- Job: carries the motor's rotor in a robot joint and drives the gear's wave generator, the brake and an encoder ring.
- Heights are from the joint's output face.
- Wave generator: bore 28 with a flat 13.2 from the axis, at 31 to 45.
- Grease seal for a 29 mm track, at 47 to 51.
- Two ball bearings 30 × 42 × 7, at 51.5 and 88. The front one is pressed on from the output end, over the seal's track.
- Motor rotor: bore 33, at 61 to 81, fitted from the rear.
- Brake hub: bore 28 with the same flat, from 96.
- Encoder ring: bore 28. It stops on the shaft's end at 119, and its screw bears at 117.
- A separate tube, 21.96 across, turns inside along the whole length.
- Load: 3.2 N m at the peak, up to 3,200 rpm, in grease at the front.
- 600 a year.

The seal decides the material. At 3,200 rpm its lip rubs at π × 0.029 × 3,200 / 60 = 4.9 m/s, so the track must be hard and smooth. I turn the shaft from 42CrMo4, harden it under the seal and grind it.

Diameters rise from both ends to a 36 mm collar, which stops the rotor. The front bearing stops on a 33 mm shoulder beside it. The track is 29 mm and the bearing seat 30.01, so the bearing passes the track with 0.5 a side. A short cone from 28 to 29 leads the seal on and stops the wave generator.

The bore is 24, which leaves 1 mm round the inner tube. One flat at each end drives the wave generator and the brake hub; the rear flat also takes the encoder's screw. The wall under a flat is 1.2 mm, yet twist stresses it by only 3,200 / (2 × 499 × 1.18) = 2.7 MPa.

CAD program (build123d, mm):

```python
"""Large rotor shaft."""

import math
from build123d import *

FIT = 0.02  # a side, off a pilot
SNUG = 0.005  # a side, off a pilot that centres the gear or a link
PRESS = 0.01  # on the diameter of a pressed bearing seat
LEAD = 0.5  # lead-in chamfer
RING_W = 15  # gap ring, and the spigot under it
CAP_H = 7
BEARING_W = 7
SEAL_W = 4
STANDOFF_H = 8
PCB = 1.6
CARRIER_H = 13
ROTOR_END = -3
OUTPUT_END = 8.5


class Joint:
    """A joint's sizes. z runs from the housing's output face toward its cap, x along its branch."""

    def __init__(s):
        s.rim_z = s.length - CAP_H
        s.branch_end = s.reach - RING_W
        s.plate_z = s.seat_z - 2 * s.flange_t  # front plate, then the motor housing's flange
        s.spline_z = s.plate_z - s.spline_w
        s.cup_z = 1 + s.roller_w
        s.front_z = s.plate_z + 1.5 + SEAL_W  # front rotor bearing
        s.stack_end = s.stack_z + s.stack_l
        s.rear_z = s.stack_end + s.winding + 1  # rear rotor bearing
        s.brake_z = s.rear_z + BEARING_W + 2
        s.back_z = s.brake_z + s.brake_l
        s.head_z = s.back_z + STANDOFF_H
        s.board_z = s.head_z + PCB + CARRIER_H
        s.tail_z = s.head_z + OUTPUT_END
        s.cam_z = s.spline_z + 0.5 - s.cam_seal_w  # the wave generator's nose, which holds the inner seal
        s.plate_r = s.gear_r - 1.5
        s.dowel_r = (s.socket_r + s.rim_r) / 2
        s.window_w = s.roller_r - s.boss_r - 0.5
        s.beam_r = s.roller_r - s.window_w / 2
        s.cap_boss_r = s.cap_screw_r + 0.5
        s.groove_r = s.top_r - 2.25
        s.branch = Plane((s.reach, 0, s.centre), x_dir=(0, 0, 1), z_dir=(1, 0, 0)).location  # output face of the joint in its socket


class Large(Joint):
    name = "Large"
    r, top_r, cap_r, length, straight = 62, 57.5, 55.5, 173, 20
    branch_r, centre, reach = 60, 65, 89
    cap_screw_r = 50
    tube_r, collar_l = 50, 22
    spigot_r, socket_r, socket_h, link_n, link_m, link_l, link_z = 52, 46, 13, 20, 5, 12, -7.5  # the socket, and its radial screws under the gap ring
    rim_r, land_r, web_z, beam_w, rim_pcd, rim_n, rim_m, rim_l = 39.5, 39, -4.5, 9, 70, 12, 5, 14  # torque sensor
    gear_r, gear_pcd, gear_n, gear_m, gear_l, pin_l, cartridge_l = 56, 101, 12, 5, 60, 50, 45  # size 32
    seat_z, seat_l, seat_r, flange_t = 54, 10, 45.5, 4
    roller_r, roller_w, race_r = 31, 13, 40.5
    pitch_r, spline_w, spline_t, spline_r, spacer_r = 40.5, 16, 6, 44.5, 45
    nose_r, boss_r, boss_t, hub_pcd, hub_n, hub_m, hub_l = 14, 26, 4, 42, 12, 6, 14
    bore_r, shaft_r, hole_r, cam_seal_w = 9, 11, 12, 4  # cable bore, output shaft, the rotor shaft's bore and the seal between the two
    cam_r, lip_r, journal_r, magnet_r, tail_r, flat = 14, 14.5, 15, 16.5, 14, 0.8  # rotor shaft
    bearing_r, seal_r = 21, 19  # 6806
    stator_r, rotor_r, sleeve_r, stack_z, stack_l, winding, lead_r = 42.5, 26, 44.5, 61, 20, 6, 37
    brake_r, brake_l, brake_pcd, brake_screw = 39, 17, 70, 20


LARGE = Large()


def chamfered(points):
    """A closed outline of (r, z); a third number chamfers that corner."""
    out = []
    for k, p in enumerate(points):
        near = (points[k - 1], points[(k + 1) % len(points)]) if len(p) == 3 else ()
        out += [tuple(p[i] + (q[i] - p[i]) * p[2] / math.dist(p[:2], q[:2]) for i in (0, 1)) for q in near] or [p]
    return out


def half_section(points):
    with BuildSketch(Plane.XZ) as sketch:
        with BuildLine():
            Polyline(*chamfered(points), close=True)
        make_face()
    return sketch.sketch


def rounded(plane, points, radius=0):
    with BuildSketch(plane) as sketch:
        with BuildLine():
            Polyline(*points, close=True)
        make_face()
        if radius:
            fillet(sketch.vertices(), radius)
    return sketch.sketch


def corners(x0, x1, y0, y1):
    return [(x0, y0), (x1, y0), (x1, y1), (x0, y1)]


def journals(j):
    """The seats of the front and the rear bearing."""
    return (j.front_z, j.front_z + BEARING_W), (j.rear_z, j.rear_z + BEARING_W + 1)


def seal_land(j):
    """Where its cone begins, and where the lip's track begins and ends. The cone leads the seal on, and stops the wave generator; the front bearing passes the track 0.5 clear."""
    cone = j.plate_z - 1.3
    return cone, cone + j.lip_r - j.cam_r, j.front_z - LEAD


def rotor_shaft_outline(j, stock=0):
    z0, z1, journal, cam, end = j.spline_z + 1, j.head_z + ROTOR_END, j.journal_r + PRESS / 2 + stock, j.cam_r - SNUG + stock, j.tail_r - FIT / 2
    (seat, shoulder), (_, tail) = journals(j)
    cone, *track = seal_land(j)
    return [(j.hole_r, z0), (cam, z0, LEAD), (cam, cone), *((j.lip_r + stock, z) for z in track), (journal, seat), (journal, shoulder), (j.journal_r + 1.5, shoulder), (j.magnet_r + 1.5, j.stack_z - 1),
            (j.magnet_r + 1.5, j.stack_z), (j.magnet_r - FIT, j.stack_z), (j.magnet_r - FIT, j.rear_z, 0.3), (journal, j.rear_z), (journal, tail, 0.3), (end, tail), (end, z1, 0.3), (j.hole_r, z1)]


def shaft_flats(j):
    """For the wave generator, and for the brake's hub and the encoder ring: from the axis, from z, to z."""
    return [(j.cam_r - j.flat - FIT, j.spline_z, j.plate_z - 2), (j.tail_r - j.flat - FIT, j.brake_z, j.head_z)]


j = LARGE

with BuildPart() as part:
    revolve(half_section(rotor_shaft_outline(j)), Axis.Z)
    for x, z0, z1 in shaft_flats(j):
        extrude(rounded(Plane.XZ, corners(x, x + 3, z0, z1)), amount=j.journal_r, both=True, mode=Mode.SUBTRACT)

result = part.part
```
